- Job: the wearer pulls this tab to draw the air valve's plug out of a prosthetic arm's socket.
- It hangs on a flat bar of the plug's handle. From the valve's centre, the bar runs from 1.5 mm below to 6.5 mm above. It is 1.4 mm thick.
- The way behind the bar is 1.5 mm deep and 11.1 mm wide.
- The valve's rim is 26 mm across. The tab hangs down over it and must be easy to take between thumb and finger.
- Load: a pull of up to 50 N, several times a day.
- It lies against clothing and meets sweat.
- 150 a year.

The tab has to lie flat under a sleeve and still take 50 N, so it is a strip of woven ribbon, cut hot so that its ends don't fray. At 10.5 mm wide it passes the 11.1 mm way with 0.3 mm on each side. At 0.5 mm thick it bears 50 / 5.25 = 9.5 MPa, and 50 / 3.68 = 13.6 MPa where the seam line leaves only 0.35 mm.

It folds over the bar's upper edge with 1.5 mm between its legs, for a bar of 1.4 mm. The short leg runs 7 mm down behind the bar and the long one down its front; both are glued to it. To draw the plug the wearer pulls outward, and that peels the long leg off the bar's front with 50 / 10.5 = 4.8 N/mm. The glue there only keeps the tab flat, and may let go. The short leg then holds alone, in shear round the bar's edge: over its 7 × 10.5 mm the glue bears 50 / 73.5 = 0.7 MPa, a fraction of what a good glue holds in shear.

The long leg measures 45 mm from the fold. It ends 38.5 mm below the valve's centre, which leaves 25 mm beyond the rim to hold. A shallow seam line crosses it where the loop ends.

CAD program (FreeCAD, mm):

```python
"""Pull tab. A seam runs across it where its loop ends.

The origin is the middle of the fold, level with the bar's upper edge and 6.5 mm above the valve's centre; +x points up and +z away from the socket.
"""

import FreeCAD as App
import Part
from FreeCAD import Vector

TAB_WIDTH = 10.5
TAB_LENGTH = 45
TAB_LOOP = 7
TAB_THICK = 0.5
TAB_FOLD = 1
TAB_SEAM = (0.7, 0.15)

face = TAB_FOLD + TAB_THICK / 2
inner = TAB_FOLD - TAB_THICK / 2
y = -TAB_WIDTH / 2

profile = Part.Wire([
    Part.LineSegment(Vector(-TAB_LOOP, y, -face), Vector(0, y, -face)).toShape(),
    Part.Arc(Vector(0, y, -face), Vector(face, y, 0), Vector(0, y, face)).toShape(),
    Part.LineSegment(Vector(0, y, face), Vector(-TAB_LENGTH, y, face)).toShape(),
    Part.LineSegment(Vector(-TAB_LENGTH, y, face), Vector(-TAB_LENGTH, y, inner)).toShape(),
    Part.LineSegment(Vector(-TAB_LENGTH, y, inner), Vector(0, y, inner)).toShape(),
    Part.Arc(Vector(0, y, inner), Vector(inner, y, 0), Vector(0, y, -inner)).toShape(),
    Part.LineSegment(Vector(0, y, -inner), Vector(-TAB_LOOP, y, -inner)).toShape(),
    Part.LineSegment(Vector(-TAB_LOOP, y, -inner), Vector(-TAB_LOOP, y, -face)).toShape(),
])
tab = Part.Face(profile).extrude(Vector(0, TAB_WIDTH, 0))

seam = Part.makeBox(TAB_SEAM[0], 2 * TAB_WIDTH, 1, Vector(-TAB_LOOP, -TAB_WIDTH, face - TAB_SEAM[1]))

result = tab.cut(seam)
Part.show(result)
```
